A robot's drive wheels show below its body. Each needs a guard that keeps feet and cables away from the tyre. Sizes are from the point on the floor under the wheel's middle; "out" is away from the robot.

- Tyre: 150 mm across and 44 mm wide. It moves 15.5 mm up and 16 mm down.
- The chassis plate's underside is 100 mm up. It has M4 threads 6 mm out and 108 mm before and behind the axle.
- The plate's wheel opening reaches 26 mm out and 80 mm before and behind.
- The body's side is 35 mm out; stay inside it.
- On a ramp's crest the floor rises 15 mm towards the chassis. The guard must not touch it.
- It goes on from the side after the wheel, and one design must fit left and right.
- Yearly need: 400.

A U of 3 mm steel stands round the tyre: one outer wall and two ends that reach 53 mm inward. The open inner side lets it slide on past a fitted wheel. The outer face is 29 mm out, inside the body's side, and leaves 4 mm between wall and tyre. The ends are 186 mm apart over all, 15 mm from the tyre at axle height. They stop 24 mm inward of the wheel's middle, and the tyre reaches 22 mm, so they cover its whole width with 2 mm to spare. Ends that reach only 39 mm would leave 12 mm of its width bare before and behind, where it can catch a foot. The lips above them hold only the screws, and stop at 39 mm.

The lower edge is 17 mm above the floor, so 2 mm remain on the crest. A cable on the floor that is thinner than 17 mm still gets under the edge and the tyre, so the robot's way must be kept clear of cables. No guard within the brief cures this: its edge must stay more than 15 mm up, and a brush or rubber skirt below the edge would touch the crest. The lead engineer must decide whether a clear way will do, or whether a soft brush may touch the floor. Above, the outer wall continues to 1 mm below the plate.

Each end carries a lip that turns away from the tyre under the plate, with a 4.5 mm hole for an M4 screw from below. The guard is symmetrical fore and aft, so turning it round fits it to the other side.

It is laser-cut, bent lips first, then ends, tumbled to break its edges and powder-coated.

CAD program (build123d, mm):

```python
"""Wheel guard, drawn for the right side: x runs out from the robot's middle, with the wheel's middle at 145; y runs forward from the axle, and z up from the floor."""

from build123d import *

UP = (0, 0, 1)
DOWN = (0, 0, -1)
SIDES = (-1, 1)  # behind and before the axle
HEAVY = 3
CLEAR = {3: 3.4, 4: 4.5, 5: 5.5, 6: 6.6, 8: 9}  # clearance holes
BASE_Z0 = 100
GUARD_X, GUARD_L, GUARD_DEPTH, GUARD_Z, GUARD_LIP = 174, 186, 39, 17, 26
GUARD_REACH = 53  # the ends pass the tyre's inner side by 2; the lips above them go only GUARD_DEPTH inward
GUARD_SCREWS = [(151, e * 108) for e in SIDES]


def on(at, axis=UP, x=None):
    """A place whose z runs along axis."""
    return Plane(origin=at, x_dir=x, z_dir=axis).location


def level(spots, z, about=(0, 0)):
    return [(about[0] + x, about[1] + y, z) for x, y in spots]


def block(x0, x1, y0, y1, z0, z1, mode=Mode.ADD):
    with Locations(((x0 + x1) / 2, (y0 + y1) / 2, (z0 + z1) / 2)):
        Box(abs(x1 - x0), abs(y1 - y0), abs(z1 - z0), mode=mode)


def holes(d, spots, axis, depth):
    with Locations(*[on(spot, axis) for spot in spots]):
        Cylinder(d / 2, depth, align=(Align.CENTER, Align.CENTER, Align.MIN), mode=Mode.SUBTRACT)


def bent(plane, corners, t, radius=None):
    """The section of a bent sheet: one face runs through the corners, and the metal lies to the left of it."""
    points = [Vector(p) for p in corners]
    ways = [(b - a).normalized() for a, b in zip(points, points[1:])]
    normals = [Vector(-w.Y, w.X) for w in ways]
    mitres = [normals[0], *((a + b) / (1 + a.dot(b)) for a, b in zip(normals, normals[1:])), normals[-1]]
    far = [p + m * t for p, m in zip(points, mitres)]
    with BuildSketch(plane) as section:
        Polygon(*points, *far[::-1], align=None)
        for k in range(1, len(points) - 1):
            left = ways[k - 1].cross(ways[k]).Z > 0
            fillet(section.vertices().sort_by_distance(points[k])[0], (radius or t) + t * left)
            fillet(section.vertices().sort_by_distance(far[k])[0], (radius or t) + t * (not left))
    return section.sketch


half, inner, tip = GUARD_L / 2, GUARD_X - GUARD_DEPTH, GUARD_X - GUARD_REACH
with BuildPart() as guard:
    extrude(bent(Plane.XY.offset(GUARD_Z), [(tip, -half), (GUARD_X, -half), (GUARD_X, half), (tip, half)], HEAVY), amount=BASE_Z0 - GUARD_Z - 10)
    block(GUARD_X - HEAVY, GUARD_X, -half + 10, half - 10, BASE_Z0 - 10, BASE_Z0 - 1)
    extrude(bent(Plane.YZ.offset(inner), [(half, BASE_Z0 - 10), (half, BASE_Z0 - HEAVY), (half + GUARD_LIP, BASE_Z0 - HEAVY)], HEAVY), amount=GUARD_DEPTH - 9)
    mirror(about=Plane.XZ)
    holes(CLEAR[4], level(GUARD_SCREWS, BASE_Z0), DOWN, HEAVY)

result = guard.part
```
